One shaft drives each rubber track of a 1.2 tonne field robot. Measure from the track sprocket's middle, outboard positive.

- Two flange bearings, bore 35 mm with set screws, have their ball centres at +87.5 and -87.5. Their inner rings end at +112.9 and -112.9.
- The sprocket's hub is 70 long, bored 35 and centred at 0.
- The chain wheel's hub, also 70 long and bored 35, is centred at -148.85. The chain itself runs at -156.
- Both hubs are S355 and must slide on for service.

Peak torque is 590 N m, in both directions, from chain wheel to sprocket. The chain then pulls with 7.5 kN and the belt with about 6 kN. The shaft turns at 25 rpm in mud and water. The path allows no more than 200 mm to either side. Yearly need: 60.

Both hubs and both bearings have a 35 mm bore, so the shaft is one plain diameter, 0.02 under size when plated, for everything to slide on. It is 300 mm long and ends just past the outer bearing ring and the chain wheel's hub.

The keys need the most care. At 590 N m the force at the shaft's surface is 33.7 kN. One 10 x 8 x 63 key bears on 53 x 3 mm in the hub, which is 212 MPa, too much for a drive that reverses. Two opposite keys, the second counted as half, bring it to about 141 MPa. So each hub gets two milled keyseats, 5 mm deep.

They weaken the middle of the shaft. If chain and belt pulled in exactly opposite directions, it would see 520 N m there: about 170 MPa of bending and 83 of shear, or 220 combined. C45 yields at about 300; fatigue is to be tested. Zinc plating keeps off rust. Its 8 microns add 0.016 to the diameter, so the shaft is turned to 34.964 and measures 34.98 once plated.

The model, in build123d:

```python
"""Drive shaft."""

from build123d import *

CUT = Mode.SUBTRACT
GAUGE = 1800


def carried(frames, places):
    return [f * p for f in frames for p in places]


def turned(*profile):
    """A body of revolution about z, from (radius, z) corners."""
    with BuildPart() as body:
        with BuildSketch(Plane.XZ):
            with BuildLine():
                Polyline(*profile, close=True)
            make_face()
        revolve(axis=Axis.Z)
    return body.part


def make_key(width, height, length):
    """DIN 6885 A: it lies along z, its underside on x = 0."""
    with BuildPart() as key:
        with BuildSketch(Plane.YZ):
            SlotOverall(length, width, rotation=90)
        extrude(amount=height)
    return key.part


UCFL207 = (161, 90, 130, 16, 14, 34, 1.5, 44.4, 35, 47.5)
TRACK_X = GAUGE / 2
BEAM_HALF = 68.5
CHAIN_X = 744
SHAFT_D, SHAFT_IN, SHAFT_OUT = UCFL207[8], CHAIN_X - TRACK_X - 29, BEAM_HALF + UCFL207[7] + 2
SPROCKET_W = 25.4
CHAIN_WHEEL_W = 11.1
KEY = (10, 8, 5)
KEY_L = 63
SLIP = 0.02
HUB_SHOULDER = -SPROCKET_W / 2
KEYS_AT = (0, CHAIN_X - TRACK_X - CHAIN_WHEEL_W / 2 - HUB_SHOULDER)  # the middles of both hubs
SHAFT_R = (SHAFT_D - SLIP) / 2
SHAFT_PROFILE = [(0, SHAFT_IN), (SHAFT_R - 1, SHAFT_IN), (SHAFT_R, SHAFT_IN + 1), (SHAFT_R, SHAFT_OUT - 1), (SHAFT_R - 1, SHAFT_OUT), (0, SHAFT_OUT)]
KEY_SEATS = [Rot(0, 0, a) * Pos(SHAFT_D / 2 - KEY[2], 0, 0) for a in (0, 180)]

with BuildPart() as shaft:
    add(turned(*SHAFT_PROFILE))
    with Locations(*carried([Pos(0, 0, z) for z in KEYS_AT], KEY_SEATS)):
        add(make_key(*KEY[:2], KEY_L), mode=CUT)

result = shaft.part
```
